- End stop for a carriage that arrives at 500 mm/s without power; two work side by side at each end of the axis.
- Each absorbs 15 J and may pass on 5 kN at most.
- Mounted on a flat metal face with an M4 thread, 11 deep. The neighbour's centre is 32 away.
- A flat metal wall comes toward it. At the end of normal travel the wall is 45 from the mounting face, and it needs 11 more for powered braking before anything may touch.
- Other metal parts meet when the wall is 15 from the mounting face.
- Greasy air, indoors. 1,600 a year.

A block of TPU, 90 Shore A, absorbs the energy with no moving parts, and 1,600 a year justify a simple mould.

It stands 30 tall, so the wall has 15 of free overrun and then 15 of squeeze. The body is 24 across with a blind cup in the middle, which leaves about 370 mm². At a modulus of 20 to 40 MPa, 15 J squeezes it by 8 to 11 mm and gives 3 to 4 kN. Both limits hold by this estimate; a drop test has to confirm it.

The cup, 8.4 wide at its floor, sinks the M4 screw head far below the struck face. The foot under the head is 3.3 thick round a 6 mm hole. A 3 mm steel sleeve in the hole lets the screw tighten on metal while the foot is squeezed by 0.3. One degree of draft frees it from the mould.

The model, in OpenSCAD:

```openscad
// Bumper.

$fn = 96;

// 90 Shore A; they can give 15 before any metal meets
BUMPER_D = 24;
BUMPER_L = 30;
BUMPER_FOOT = 3.3;
BUMPER_CUP = 8.4;
BUMPER_SLEEVE = [6, 4.3, 3];  // outside, bore, length: the screw tightens on it, and squeezes the foot by 0.3

draft_angle = 1;
draft = tan(draft_angle);
rim_r = 0.8;

function arc(c, r, from, to, steps = $fn / 4) =
    [for (i = [0:steps]) let (a = from + (to - from) * i / steps) c + r * [cos(a), sin(a)]];

module section() {
    rim_y = BUMPER_L - rim_r;
    outer_x = BUMPER_D / 2 - draft * rim_y - rim_r / cos(draft_angle);
    inner_x = BUMPER_CUP / 2 + draft * (rim_y - BUMPER_FOOT) + rim_r / cos(draft_angle);

    polygon(concat(
        [[BUMPER_SLEEVE[0] / 2, 0], [BUMPER_D / 2, 0]],
        arc([outer_x, rim_y], rim_r, draft_angle, 90),
        arc([inner_x, rim_y], rim_r, 90, 180 - draft_angle),
        [[BUMPER_CUP / 2, BUMPER_FOOT],
         [BUMPER_SLEEVE[0] / 2 + draft * BUMPER_FOOT, BUMPER_FOOT]]
    ));
}

rotate_extrude() section();
```
